This is the back half of a toy robot's helmet-like head, which a child turns by hand. Datum: midway between the ears, on the seam with the front half.

- Seam outline: 36.8 mm wide, from 12.9 below to 16.8 above; round ears of 9.4 mm radius reach 19.1 out.
- Front half: screw bosses at 12.5 each side, 1.5 below, with 3.5 mm spigots 0.8 long; screws 1.7 × 6, driven from behind.
- Body's roof: from 13.1 to 15.5 below, with an 8.2 mm hole on the turning axis, widened to 9.6 for the top 1.3 mm, for an O-ring of 1 mm cord. The roof splits along the same seam.
- Crown lens: 9.4 wide, reaching 3.1 behind the seam; its wings, 12.4 × 4 × 1, lie 12.5 above.
- Receiver: flange 5.8 × 1, 11 above, centred 1.4 ahead of the seam.

Five 0.5 mm wires pass the neck. The whole head must bear a 70 N upward pull. Yearly need: 100,000.

The half shell closes the head and carries half of the neck. I mould it in ABS with 1.4 mm walls, drawn straight back from the seam, so half a neck, half a lens seat and part of a receiver pocket all come without slides.

The neck is half of an 8 mm stub with a 5 mm bore for the wires. Below the roof it ends in an 11 mm flange, which the body traps. The half stub has 15 mm² of section, so its 35 N share of the pull makes 2.3 MPa. The head's underside runs 0.2 mm above the roof, and the O-ring is squeezed from 1.0 to 0.8 mm to hold the head where it is set.

Sockets of 3.7 mm take the front bosses and line up the seam. The screw heads sit 2 mm behind it, at the bottom of deep counterbores, which leaves 4 mm of screw ahead of the seam. A slot traps the lens's wings, so the lens needs no glue.

The part in CadQuery (millimetres):

```python
"""Head rear."""

import math
import cadquery as cq

DRAFT = 1  # of walls
WALL, THIN = 1.4, 1.1  # shells; ribs and inner walls
PLAY = 0.1
FAR = 40  # past any piece
CLEAR_D = 1.9
BOSS_D = 3.7
SINK_D = 3.6
SCREW_SEAT, SPIGOT = 2, 0.8  # behind the seam; a front boss reaches into its rear boss
HEAD_Z, HEAD_BOTTOM = 59.2, -12.9
HEAD_SIDE, HEAD_BACK, HEAD_UP, HEAD_DOWN = 18.4, 15, 17.1, 14.9
PLAN, FULL_SIDE, FULL_FRONT, FULL_DOWN = 2.35, 2.12, 2.08, 2.25
SOUTH, NORTH = -70, 80
EAR_R, EAR_X, EAR_DOME_R, EAR_DOME_X, EAR_TIP = 9.4, 16.4, 6.1, 18.2, 19.1
HEAD_SCREW = (12.5, -1.5)
CROWN_R = 4.7
CROWN_Y = 3.1
CROWN_BASE = 12.5
WING_X, WING_Y, WING_THICK = 6.2, 2, 1  # the lens's wings, trapped between the shells
RECEIVER_AT = (-1.4, 11)
RECEIVER_FLANGE_D = 5.8
NECK_D, NECK_BORE, NECK_FLANGE_D = 8, 5, 11
TORSO_TOP = 46.1
TORSO_ROOF = 2.4

CEILING = TORSO_TOP - TORSO_ROOF


def rise(run, angle=DRAFT):
    return abs(run) * math.tan(math.radians(angle))


def half(z0, past=0):
    """The room behind the seam, with a drafted floor."""
    return (
        cq.Workplane("YZ")
        .polyline([(-past, z0 - rise(past)), (FAR, z0 + rise(FAR)), (FAR, FAR), (-past, FAR)])
        .close()
        .extrude(FAR, both=True)
    )


def egg(grow=0):
    """A rounded shell's body, lofted through level sections."""
    sections = []
    for row in range(15):
        height = math.sin(math.radians(SOUTH + (NORTH - SOUTH) * row / 14))
        fullness = (FULL_SIDE, FULL_FRONT) if height > 0 else (FULL_DOWN, FULL_DOWN)
        wide, deep = ((1 - abs(height) ** n) ** (1 / n) for n in fullness)
        z = height * ((HEAD_UP if height > 0 else HEAD_DOWN) + grow)
        points = []
        for step in range(24):
            angle = math.radians(15 * step - 90)
            u, v = math.cos(angle), math.sin(angle)
            r = (abs(u) ** PLAN + abs(v) ** PLAN) ** (-1 / PLAN)
            points.append(cq.Vector(r * u * wide * (HEAD_SIDE + grow), r * v * deep * (HEAD_BACK + grow), z))
        edge = cq.Edge.makeSpline(points, periodic=True, parameters=list(range(25)))
        sections.append(cq.Wire.assembleEdges([edge]))
    return cq.Workplane(obj=cq.Solid.makeLoft(sections))


screws = [HEAD_SCREW, (-HEAD_SCREW[0], HEAD_SCREW[1])]
floor, flange_top = HEAD_BOTTOM + WALL, CEILING - HEAD_Z - 1.5 * PLAY
inside = egg(-WALL)

bosses = (
    cq.Workplane("XZ", origin=(0, HEAD_BACK, 0))
    .pushPoints(screws)
    .circle(SINK_D / 2 + THIN + rise(HEAD_BACK))
    .extrude(HEAD_BACK + 1, taper=DRAFT)
)

# seat of lens and receiver
seat_z = RECEIVER_AT[1] - THIN - 0.3
seat = (
    cq.Workplane("XZ", origin=(0, HEAD_BACK, 0))
    .center(0, (seat_z + FAR) / 2)
    .rect(2 * (WING_X + 0.4), FAR - seat_z)
    .extrude(HEAD_BACK + 1, taper=DRAFT)
)
room = inside.intersect(half(floor, past=0.5)).cut(bosses).cut(seat)

# ear rings and their domes
dome_step = EAR_DOME_R - 0.1
dome_high = EAR_TIP - EAR_DOME_X
ear = (
    cq.Workplane(cq.Plane((0, 0, 0), (1, 0, 0), (0, 0, -1)))
    .moveTo(EAR_X - 4, 0)
    .lineTo(EAR_X - 4, EAR_R)
    .lineTo(EAR_X - 0.5, EAR_R)
    .radiusArc((EAR_X + 0.1, EAR_R - 0.3), 0.8)
    .radiusArc((EAR_DOME_X - 0.25, EAR_DOME_R), 15)
    .lineTo(EAR_DOME_X, dome_step)
    .radiusArc((EAR_TIP, 0), (dome_step**2 + dome_high**2) / (2 * dome_high))
    .close()
    .revolve(360, (0, 0, 0), (1, 0, 0))
)
shell = egg().union(ear).union(ear.mirror("YZ")).intersect(half(HEAD_BOTTOM))

stub, flange = NECK_D / 2, NECK_FLANGE_D / 2
neck = (
    cq.Workplane("XZ")
    .polyline([
        (0, flange_top - WALL - 0.1),
        (flange, flange_top - WALL + 0.1),
        (flange, flange_top - 0.1),
        (stub, flange_top),
        (stub, floor - 0.5),
        (0, floor - 0.5),
    ])
    .close()
    .revolve(180, (0, 0, 0), (0, 1, 0))
)
shell = shell.union(neck).cut(room)
shell = shell.cut(cq.Workplane("XY", origin=(0, 0, -FAR)).circle(NECK_BORE / 2).extrude(FAR + floor + 1))

notch_end = CROWN_Y + 1.5 * PLAY
notch_z = CROWN_BASE - rise(notch_end, 0.6)
crown_notch = (
    cq.Workplane("ZX")
    .center((notch_z + FAR) / 2, 0)
    .rect(FAR - notch_z, 2 * (CROWN_R + 2 * PLAY + rise(notch_end, 0.6)))
    .extrude(notch_end, taper=0.6)
)
shell = shell.cut(crown_notch)

# coring over the seat
coring = (
    cq.Workplane("ZX")
    .center((CROWN_BASE + FAR) / 2, 0)
    .rect(FAR - CROWN_BASE, 2 * (CROWN_R - 0.4))
    .extrude(HEAD_BACK, taper=DRAFT)
    .intersect(inside)
)
shell = shell.cut(coring)

wings = (
    cq.Workplane("XY", origin=(0, 0, CROWN_BASE))
    .rect(2 * (WING_X + 0.6), 2 * (WING_Y + 0.15))
    .extrude(WING_THICK + 0.2)
)
shell = shell.cut(wings)

# the receiver's flange
y, z = RECEIVER_AT
receiver = cq.Workplane("XY", origin=(0, y, z)).circle(RECEIVER_FLANGE_D / 2 + PLAY).extrude(CROWN_BASE - z)
shell = shell.cut(receiver)

# the socket, hole and counterbore in each boss
socket = cq.Workplane("XZ").pushPoints(screws).circle(BOSS_D / 2).extrude(-(SPIGOT + PLAY))
clearance = cq.Workplane("XZ").pushPoints(screws).circle(CLEAR_D / 2).extrude(-SCREW_SEAT)
sink = (
    cq.Workplane("XZ", origin=(0, SCREW_SEAT + HEAD_BACK, 0))
    .pushPoints(screws)
    .circle(SINK_D / 2 + rise(HEAD_BACK))
    .extrude(HEAD_BACK, taper=DRAFT)
)
result = shell.cut(socket).cut(clearance).cut(sink)
```
